The moving contact of a 10 A, 440 V breaker pole. Points are (toward rail, up) in mm from the carrier's pivot, contacts open.

- Hangs on the carrier's 2.2 mm stud at (-4.4, 2.55) and surrounds its 3.8 mm hub at (0, 0). Sideways room: 1.8 mm.
- Fixed contact: 4 mm square, centred at (21.4, 5.6), facing down. 4 kV needs about 3 mm of air.
- After touching, the carrier turns about 5° further; allow for wear too.
- A spring of 4 mm bore pushes up at (-3.6, -3.6), for an estimated 4 N at the contact.
- Stop: below the lever at (20, -4).
- A 1.5 mm² braid is welded to one side at (4.5, -1.8).
- On a short circuit a striker descends at 9 mm from the pivot, to 4.1 mm above it, and must knock closed contacts apart.
- The arc must pass to a runner whose face is at 32 mm.
- 3,000,000 a year.

Current, pivot, spring seat and arc all lie in one plane, so a flat blank does the whole job. I stamp it from 1.5 mm copper and silver plate it, which keeps the contact resistance low. The narrowest section toward the contact is 2.8 × 1.5 = 4.2 mm², or 10/4.2 = 2.4 A/mm².

- **Nose:** it stands above the neck before it and meets the fixed contact after 5.6 mm, well over the 3 mm needed.
- **Slot:** 4 mm wide, at right angles to the line from stud to pivot. Once the contacts touch, the lever turns about the stud and the slot lifts off the hub. The 5° takes about 0.35 mm of the slot's 1.2 mm; the rest lets the striker knock the lever open, which takes up to 0.6 mm more. Wear makes the contacts touch later, so it comes out of the 5°, worth 21 × sin 5° = 1.8 mm at the nose.
- **Spring tab:** 3.4 mm wide, so its corners fit the 4 mm bore; shoulders beside it take the push.
- **Hump:** it puts metal in the striker's path when closed.
- **Tail:** it runs on past the nose to 28.5 mm, which leaves the arc 3.5 mm to the runner.

The part in OpenSCAD (millimetres):

```openscad
// Contact lever. Hangs on the carrier's stud. Once the contacts touch, its slot lifts off the hub and the spring presses them with 4 N.

$fn = 96;

function polar(radius, angle) = radius * [cos(angle), sin(angle)];

PLAY = 0.1;
HUB_R = 1.9;
CONTACT_T = 1.5;
STUD = polar(5.1, 150);
STUD_D = 2.2;
WIPE_ANGLE = 60;
WIPE = 1;
CONTACT_NOSE = 21.5;
LEVER_END = 28.5;
LEVER_BACK = -4;
SPRING_SEAT = [-3.6, -3.6];

function xy(p) = [p.x, p.y];

// The arc that rounds corner p between its neighbours a and b.
function corner(a, p, b, radius) =
    let (
        u = (a - p) / norm(a - p),
        v = (b - p) / norm(b - p),
        half = acos(u * v) / 2,
        centre = p + (u + v) / norm(u + v) * radius / sin(half),
        start = p + u * radius / tan(half) - centre,
        from = atan2(start.y, start.x),
        sweep = sign(cross(v, u)) * (180 - 2 * half),
        steps = ceil($fn * abs(sweep) / 360)
    )
    [for (i = [0 : steps]) centre + polar(radius, from + sweep * i / steps)];

// A polygon; the third number of each point rounds that corner.
module outline(points) {
    n = len(points);
    polygon([
        for (i = [0 : n - 1])
            each corner(xy(points[(i + n - 1) % n]), xy(points[i]), xy(points[(i + 1) % n]), points[i].z)
    ]);
}

// The striker hits its hump; the horn beyond its nose hands the arc to the runner.
module lever_outline() {
    x = SPRING_SEAT.x;
    y = SPRING_SEAT.y;
    nose = CONTACT_NOSE;
    outline([
        [-7.1, 5.25, 2.65], [1, 5.25, 4], [11.2, 3, 1.5], [13, 0, 2],
        [nose - 3.1, -1.2, 0.75], [nose - 1.6, 0, 1], [nose + 0.4, 0, 3],
        [nose + 3, -1.4, 3], [LEVER_END, -2.2, 0.75], [LEVER_END, LEVER_BACK, 0.75],
        [4, LEVER_BACK, 4], [1, y, 4],
        [x + 1.7, y, 0.3], [x + 1.7, y - 1.2, 0.75],
        [x - 1.7, y - 1.2, 0.75], [x - 1.7, y, 0.3], [-7.1, y, 0.75]
    ]);
}

module lever() {
    linear_extrude(CONTACT_T, center = true)
        difference() {
            lever_outline();
            translate(STUD)
                circle(d = STUD_D + PLAY);
            hull()
                for (travel = [0, WIPE])
                    translate(polar(PLAY + travel, WIPE_ANGLE))
                        circle(HUB_R + PLAY);
        }
}

lever();
```
